A laser scanner looks out through a slot round the nose of a delivery robot. The space it scans needs a lid, so that nobody sees cables and frame through the slot.
- Datum: the robot's upright axis, y forward; heights from the seat of the lid.
- The lid rests on a wall whose top runs straight from x = -36 to 36 at y = 128, then back on both sides toward x = ±228, y = -36, and stops at a radius of 225 mm. The scanned space is in front of that wall.
- Bosses for 3.5 mm thread-forming screws end at the seat, at (0, 118), (±105, 56) and (±200, -25).
- The outer cover's inside has a radius of 226 mm.
- The scanner's top is 3 mm below the seat and must not be touched.
- No load but its own weight. 3,000 a year.

A flat sheet does everything asked, so no mould is needed. I cut it from 2 mm ABS on a steel-rule die, holes included. For a piece 450 mm across at 3,000 a year, the die costs far less than an injection mould.

The outer edge has a radius of 225 mm, 1 mm inside the cover. The back edge follows the wall 18 mm behind it, which leaves about 6 mm of sheet behind each screw hole. The holes are 3.9 mm for the 3.5 mm screws.

The front hangs free over up to 104 mm. Under its own weight, 21 N/m², a 2 mm sheet sags about 0.2 mm there, well within the 3 mm above the scanner. At 1 mm thick it would sag four times as much and feel loose.

The part in build123d (millimetres):

```python
"""Lidar roof. The solid's z = 0 is the seat; WAIST_Z, SLOT_Z, SLOT_TOP and the functions' z are heights above the floor, with the seat at SLOT_TOP."""

import math
from build123d import *

def tan(angle):
    return math.tan(math.radians(angle))


PILOT_CLEAR = 3.9
WALL, DRAFT = 3, 1
WAIST_R, WAIST_Z, FLARE_R = 215, 610, 2650
SLOT_Z, SLOT_TOP, SLOT_END = 297, 334, -36  # lidar slot
TRAY_APEX = (36, 128)
ROOF_SCREWS = [(-200, -25), (200, -25), (-105, 56), (105, 56), (0, 118)]


def skin_r(z):
    return WAIST_R + FLARE_R - math.sqrt(FLARE_R**2 - (z - WAIST_Z) ** 2)


def tray_vee(inset, z):
    """The outline of the lidar's blind sector at that height."""
    inset += (z - SLOT_Z) * tan(DRAFT)
    (x, y), end = TRAY_APEX, skin_r(SLOT_Z) - 5
    slope = (y - SLOT_END) / (end - x)
    drop = inset * math.hypot(1, slope)
    half = [(300, -300), (300, y - drop - (300 - x) * slope), (x - (drop - inset) / slope, y - inset)]
    return [(u, v, z) for u, v in half] + [(-u, v, z) for u, v in half[::-1]]


TRAY_R = round(skin_r(SLOT_TOP) - WALL - 1)  # the lid's outer radius, 1 mm inside the outer cover
ROOF_T = 2

with BuildPart() as roof:
    with BuildSketch():
        Circle(TRAY_R)
        Polygon(*[p[:2] for p in tray_vee(18, SLOT_Z)], align=None, mode=Mode.SUBTRACT)
        with Locations(*ROOF_SCREWS):
            Circle(PILOT_CLEAR / 2, mode=Mode.SUBTRACT)
    extrude(amount=ROOF_T)

result = roof.part
```
